A small flying camera is held between two upright plates, 22 mm apart, by one M2 screw through each. Design that plate, the same for both sides. It stands between two horizontal 2 mm plates whose facing surfaces are 32 mm apart. Each of these has two slots for it, 6.2 x 1.7 mm, centred 16.5 mm ahead of and behind the plate's middle. The upper plate's slots have a 0.9 mm chamfer on the underside.

Round posts ahead and behind leave 39.5 mm of length. A battery strap, 15 mm wide and 1.5 thick, passes over or under the plate, centred 1.3 mm ahead of its middle. The camera's screw sits roughly 10 mm ahead of the middle, near half height, and needs some adjustment. The upper horizontal plate must rest on the posts, so this one carries only the camera. It is used outdoors and should be as light as possible. Yearly need: 4,000.

With only a camera to hold, stiffness per gram matters less than plain lightness. Phenolic laminate 1.5 mm thick weighs half as much as the same plate in aluminium, and it routs cleanly from sheet.

The plate is 39 mm long, which leaves 0.25 mm at each post. Four tabs, 6 mm long and 2 high, enter the slots, so it needs no screws of its own. Its shoulders are 31.9 mm apart, 0.1 less than the gap, which keeps the upper plate's load off it. Holes of 0.8 mm at the tab roots clear the radius that a cutter of up to 1 mm leaves, so the shoulders sit flat. A 2 mm cutter would leave 0.11 mm standing beside the holes, more than the spare height, so the tab roots need the thinner one. The tab corners are cut back 0.3 mm, and the lower tabs are also bevelled on one face to find their slots.

Short slots 2.2 mm wide take the M2 screw and let the camera shift before it is clamped. Recesses 2 mm deep pass the strap, and two windows remove spare material.

CAD program (CadQuery, mm):

```python
"""Camera plate, drawn flat about its middle, with x ahead and y up."""

import math

import cadquery as cq

PLATE_T = 2
CAMERA_T = 1.5
POST_H = 32
CAMERA_L = 39
TAB_L, TAB_LEAD_IN = 6, 0.3
CAMERA_H = POST_H - 0.1  # over the shoulders, so that the top plate seats on the posts
RELIEF_D, RELIEF_INSET = 0.8, 0.15  # drilled in the corners that a cutter leaves round
STRAP_L, STRAP_DEPTH, STRAP_R = 18, 2, 1
CAMERA_FRONT_EDGE = [(CAMERA_L / 2, -12.5, 3), (13, 7.6, 4), (CAMERA_L / 2, 10.2, 1)]
CAMERA_REAR_EDGE = [(-CAMERA_L / 2, 11, 3), (-12.6, -7.3, 4), (-CAMERA_L / 2, -11.6, 1.5)]
CAMERA_WINDOWS = [[(-10.3, 8.8, 1.2), (-3.6, -1.2, 3.5), (4.2, 3.6, 4), (5.2, 8.8, 2)], [(-1.6, -8.8, 1), (9.8, -8.8, 1), (3.2, -2.6, 2.5)]]
CAMERA_SLOT_W = 2.2  # M2 camera screws
CAMERA_SLOTS = [(8.7, 3.6, 4.2, 25), (11.4, -1.5, 4, 25), (-11, -2, 4, 25)]  # x, y, length, angle
CAMERA_TILT_SLOT = [(-11.2, -7.5), (-8.3, -6.8), (-5.7, -5)]  # three points of its arc


def profile(corners):
    """A flat outline with straight sides and rounded corners."""
    outline = cq.Workplane("XY")
    for i, (x, y, r) in enumerate(corners):
        corner = cq.Vector(x, y)
        back = (cq.Vector(*corners[i - 1][:2]) - corner).normalized()
        ahead = (cq.Vector(*corners[(i + 1) % len(corners)][:2]) - corner).normalized()
        half = back.getAngle(ahead) / 2
        setback = r / math.tan(half)
        start = corner + back * setback
        outline = outline.lineTo(start.x, start.y) if i else outline.moveTo(start.x, start.y)
        if r:
            middle = corner + (back + ahead).normalized() * (r / math.sin(half) - r)
            end = corner + ahead * setback
            outline = outline.threePointArc((middle.x, middle.y), (end.x, end.y))
    return outline.close()


def arc_slot(points, width):
    """The outline of a round-ended slot along the arc through three points."""
    points = [cq.Vector(*p) for p in points]
    arc = cq.Edge.makeThreePointArc(*points)
    center, ratio = arc.arcCenter(), width / 2 / arc.radius()
    outer = [(center + (p - center) * (1 + ratio)).toTuple()[:2] for p in points]
    inner = [(center + (p - center) * (1 - ratio)).toTuple()[:2] for p in points]
    return (
        cq.Workplane("XY")
        .moveTo(*outer[0])
        .threePointArc(outer[1], outer[2])
        .tangentArcPoint(inner[2], relative=False)
        .threePointArc(inner[1], inner[0])
        .tangentArcPoint(outer[0], relative=False)
        .close()
    )


TAB_RELIEFS = [(i * (CAMERA_L / 2 - TAB_L - RELIEF_INSET), j * (CAMERA_H / 2 + RELIEF_INSET)) for i in (1, -1) for j in (1, -1)]


def camera_outline():
    """The camera plate's corners: a tab at each end of top and bottom, and a strap passage between them."""
    end, tab, seat, tip = CAMERA_L / 2, CAMERA_L / 2 - TAB_L, CAMERA_H / 2, CAMERA_H / 2 + PLATE_T
    front = [(end, tip - TAB_LEAD_IN, 0), (end - TAB_LEAD_IN, tip, 0), (tab + TAB_LEAD_IN, tip, 0), (tab, tip - TAB_LEAD_IN, 0), (tab, seat, 0),
             (STRAP_L / 2, seat, 0), (STRAP_L / 2, seat - STRAP_DEPTH, STRAP_R)]
    top = front + [(-x, y, r) for x, y, r in reversed(front)]
    return CAMERA_FRONT_EDGE + top + CAMERA_REAR_EDGE + [(-x, -y, r) for x, y, r in top]


plate = profile(camera_outline()).extrude(CAMERA_T)
for window in CAMERA_WINDOWS:
    plate = plate.cut(profile(window).extrude(CAMERA_T))
for x, y, length, angle in CAMERA_SLOTS:
    plate = plate.cut(cq.Workplane("XY").center(x, y).slot2D(length, CAMERA_SLOT_W, angle).extrude(CAMERA_T))
plate = plate.cut(arc_slot(CAMERA_TILT_SLOT, CAMERA_SLOT_W).extrude(CAMERA_T))
# The lower tabs are bevelled, to enter the base's slots
plate = plate.faces(">Z").edges("<Y").chamfer(TAB_LEAD_IN)
plate = plate.cut(cq.Workplane("XY").pushPoints(TAB_RELIEFS).circle(RELIEF_D / 2).extrude(CAMERA_T))

result = plate
```
